This piece tops the moving inner mast of a stacker. Two hydraulic plungers push it up from below, and the lifting chains' sheaves hang from it.

Positions are from the front of the rails (back) and the mast's centre line (sideways):

- Rails, below: 0 to 120 mm back, 203 to 253 mm out.
- Plungers, 40 mm, tapped M12 on top: 157 mm back, 272 mm out; up to 20 kN each.
- Sheave lugs, below: 75 to 145 mm back, in pairs at 0 and 130 mm out. The outer pairs carry the load.
- Cross beam below, 85 mm deep and 12 mm thick: 205 to 217 mm back.
- Side cheeks below, to 320 mm out and 280 mm back.
- A control box stands 300 mm back.
- A laser scanner stands fixed above the box, and this piece rises past it: its round cowl reaches forward to 260 mm back, and 80 mm out to each side.
- 200 a year.

Everything meets this piece from below on one level, so a flat plate does it: 15 mm S355, laser cut, 640 mm wide.

The load steps sideways from plunger to sheave, 142 mm, which makes 20 kN x 142 mm = 2.84 kN m. The plate alone, 220 x 15 mm there, would reach 344 MPa, about its yield. Welded to the cross beam it forms a deeper section of some 32 cm³, and the stress drops to about 87 MPa.

In the middle the rear edge ends 3 mm behind the beam, at 220 mm, which leaves 40 mm to the scanner. Run straight across at 280 mm, it would strike the scanner on the way up. At the sides it runs on to 280 mm to cover the cheeks, 20 mm short of the box. The steps between have 20 mm radii.

The plunger holes are drilled to 13.5 mm for M12, so the screws still find their threads after the mast has moved in welding.

CAD program (build123d, mm):

```python
"""Head plate. The front of the rails is at x = -105 and back is -x; the underside is at z = 0."""

from build123d import *

SIDES = (-1, 1)
MAST_X = -165
RAIL_D = 120
MAST_FRONT = MAST_X + RAIL_D / 2
HEAD_T, HEAD_BACK, HEAD_Y = 15, -385, 320
RAM_X = -262
RAM_Y = 272


def outline(*corners):
    """A closed outline; a corner is (u, v), or (u, v, radius)."""
    with BuildSketch() as sketch:
        Polygon(*[c[:2] for c in corners], align=None)
        for c in corners:
            if len(c) > 2:
                fillet(sketch.vertices().sort_by_distance((*c[:2], 0))[0], c[2])
    return sketch.face() if sketch.face().normal_at().Z > 0 else -sketch.face()


def both_halves(*corners):
    """The corners, then their mirror images in v."""
    return [*corners, *[(c[0], -c[1], *c[2:]) for c in corners[::-1] if c[1]]]


def paired(*spots):
    """Each spot on the near side, then on the far side."""
    return [(u, s * v) for s in SIDES for u, v in spots]


def holes(diameter, spots, plane=Plane.XY, depth=2500):
    with Locations(*[plane.location * Pos(*spot) for spot in spots]):
        Hole(diameter / 2, depth)


with BuildPart() as plate:
    extrude(outline(*both_halves((MAST_FRONT, HEAD_Y), (HEAD_BACK, HEAD_Y), (HEAD_BACK, 220, 20), (-325, 160, 20))), HEAD_T)
    holes(13.5, paired((RAM_X, RAM_Y)))

result = plate.part
```
